This piece joins the two legs of a desktop robot arm and carries the servo that turns it. Positions are from the turning axis. The legs are 18 mm wide, with pilot holes for 3.5 mm wood screws at 22 mm to each side and 7 mm in front, and at 15.8 mm to each side and 22.3 mm behind. The servo's case, 20 mm wide, stands on top from 10 mm in front to 30 mm behind. A steel bracket on each side of it, 1.5 mm thick at its foot, is fixed by a 2.9 x 9.5 mm tapping screw 23 mm out and 6 mm behind. The overhanging arm tips the servo with up to 0.13 N m in any direction. The leg screws' heads must not stand above the top. One a year, used indoors.

Screws near an edge and a tipping load call for wood that doesn't split, so I use 9 mm plywood, sawn to 78 x 60 mm and drilled. The bracket screws sit 7 mm from the side edges, where solid wood could split along its grain.

The thickness also suits those screws. Less the 1.5 mm foot, 8 mm of each 9.5 mm screw enters the wood and its point stays inside. Their pilots are 2 mm.

The four leg holes are 3.8 mm with 7 mm countersinks, so the heads lie flush beside the servo. The deck ends 32 mm behind the axis, which supports the whole case and leaves 6 mm of wood behind the rear countersinks. In front it runs to 46 mm.

The model, in FreeCAD:

```python
"""Deck."""

import FreeCAD as App
import Part
from FreeCAD import Vector
import math

LEG_SPLAY = 12  # each way
LEG_SCREW_AT = (22, -7)  # the front screw, from the base axis
LEG_SCREW_PITCH = 30  # to the rear screw
DECK_W, DECK_L, DECK_T = 60, 78, 9
DECK_FRONT = -46
DECK_HOLE_D, DECK_SINK_D, DECK_PILOT_D = 3.8, 7, 2
DECK_SINK_ANGLE = 90
BRACKET_HOLE_AT = 13
BRACKET_Y = 6
STD_W = 20


def leg_place(side):
    return App.Placement(
        Vector(side * LEG_SCREW_AT[0], LEG_SCREW_AT[1], 0),
        App.Rotation(Vector(0, 0, 1), side * LEG_SPLAY),
    )


LEG_SCREWS = [leg_place(side).multVec(Vector(0, y, 0)) for side in (-1, 1) for y in (0, LEG_SCREW_PITCH)]
BRACKET_SCREWS = [Vector(side * (STD_W / 2 + BRACKET_HOLE_AT), BRACKET_Y, 0) for side in (-1, 1)]

deck = Part.makeBox(DECK_W, DECK_L, DECK_T, Vector(-DECK_W / 2, DECK_FRONT, 0))

# countersunk screw hole, as a half section turned about Z
hole_r, sink_r = DECK_HOLE_D / 2, DECK_SINK_D / 2
sink_depth = (sink_r - hole_r) / math.tan(math.radians(DECK_SINK_ANGLE / 2))
section = Part.Face(Part.makePolygon([
    Vector(0, 0, 0),
    Vector(hole_r, 0, 0),
    Vector(hole_r, 0, DECK_T - sink_depth),
    Vector(sink_r, 0, DECK_T),
    Vector(0, 0, DECK_T),
    Vector(0, 0, 0),
]))
screw_hole = section.revolve(Vector(0, 0, 0), Vector(0, 0, 1), 360)

for at in LEG_SCREWS:
    deck = deck.cut(screw_hole.translated(at))
for at in BRACKET_SCREWS:
    deck = deck.cut(Part.makeCylinder(DECK_PILOT_D / 2, DECK_T, at))

result = deck
Part.show(result)
```
